In a bowl that leans back by 28°, a plate turns at 5 rpm, anticlockwise seen from above, and lifts 7.8 mm bullets from a heap to an outlet. We need that plate: 100 a year, and later variants for other calibres.

Datum: the bowl's axis, at the underside of the drive hub's flange. The floor is 0.5 mm below. The flange is 44 mm across and 3.5 mm thick; above it a 12 mm spigot ends at 12.2 mm. A 16 mm washer presses the plate down on the flange with 95 N, so that it can slip at about 0.6 N m. The washer must not touch the spigot.

The wall round the plate has a radius of 85.6 mm. The outlet in the floor is centred at radius 81.5 mm. A channel in the wall tips nose-down bullets inward over an edge at radius 77 mm, height 10.5 mm; the plate must provide that edge. Fewer than three bullets a minute are needed.

Twelve notches at 5 rpm pass the outlet 60 times a minute. So most may come up empty, and I can shape them to refuse doubtful bullets.

Each notch is 10 mm wide and open to the floor, from radius 77 mm to the rim. With the wall it leaves 8.6 mm for a 7.8 mm bullet, which stands over the outlet. The notch's inner side ends in a sill at 10.5 mm, the edge the channel needs. From there a groove falls toward the middle, so a tipped bullet slides back on the heap. Sloping lead-ins guide bullets into the notches.

The plate is 169.4 mm across, 0.9 mm clear of the wall. Its boss ends at 12.7 mm, so the washer bears on it and not on the spigot.

Skewed lead-ins and grooves suit sintered PA12, and another calibre then needs only another file. The underside is hollowed to leave about 3 mm under the grooves.

CAD program (CadQuery, mm):

```python
"""Feeder plate. Bullets slide down a lead-in or along a groove, and stand in the notches. The channel in the wall levers one that stands on its nose over the sill, and it slides back."""

import cadquery as cq

DISC_D = 169.4
DISC_T = 22.5
DISC_BOSS = 12.7
DISC_DISH = (25, 6.9)
DISC_NOTCHES, DISC_NOTCH_W, DISC_NOTCH_R, DISC_SILL, DISC_GROOVE = 12, 10, 77, 10.5, 7.4  # for bullets of 7.8; a groove falls from each sill
DISC_LEAD_IN, DISC_LEAD_SKEW = [(-2, 11), (2, 17, 8), (6, 19.8, 12), (13, 21.8, 30), (27, 22.7)], 12  # distance ahead of a notch, and height
HUB_FLANGE = 44
HUB_FLANGE_T = 3.5
HUB_SPIGOT = 12


def outline(corners):
    """A sketch through corners (u, v) or (u, v, radius)."""
    points = [c[:2] for c in corners]
    shape = cq.Sketch().polygon(points + points[:1])
    for u, v, radius in (c for c in corners if len(c) > 2):
        shape = shape.vertices(cq.selectors.NearestToPointSelector((u, v, 0))).fillet(radius).reset()
    return shape


rim, (foot, floor), half = DISC_D / 2, DISC_DISH, DISC_NOTCH_W / 2
notch = (
    cq.Workplane("XZ")
    .polyline([(foot, DISC_GROOVE), (DISC_NOTCH_R, DISC_SILL), (DISC_NOTCH_R, 0), (rim + 1, 0), (rim + 1, DISC_T + 1), (foot, DISC_T + 1)])
    .close()
    .extrude(half, both=True)
)
lead_in = (
    cq.Workplane("YZ")
    .placeSketch(outline(DISC_LEAD_IN + [(DISC_LEAD_IN[-1][0], DISC_T + 1), (DISC_LEAD_IN[0][0], DISC_T + 1)]))
    .extrude(12)
    .rotate((0, 0, 0), (0, 0, 1), DISC_LEAD_SKEW)
    .translate((DISC_NOTCH_R, half, 0))
)
pocket = notch.union(lead_in)

plate = (
    cq.Workplane("XZ")
    .polyline([
        (HUB_SPIGOT / 2 + 0.15, HUB_FLANGE_T), (HUB_FLANGE / 2 + 0.2, HUB_FLANGE_T), (HUB_FLANGE / 2 + 0.2, 0), (foot + 3, 0),
        (foot + 3, floor - 2.5), (DISC_NOTCH_R - 4, DISC_SILL - 3), (DISC_NOTCH_R - 4, 0), (rim, 0), (rim, DISC_T),
        (DISC_NOTCH_R - 1, DISC_T), (foot, floor), (12, floor), (9, DISC_BOSS), (HUB_SPIGOT / 2 + 0.15, DISC_BOSS),
    ])
    .close()
    .revolve(360, (0, 0, 0), (0, 1, 0))
)
for i in range(DISC_NOTCHES):
    plate = plate.cut(pocket.rotate((0, 0, 0), (0, 0, 1), i * 360 / DISC_NOTCHES))

result = plate
```
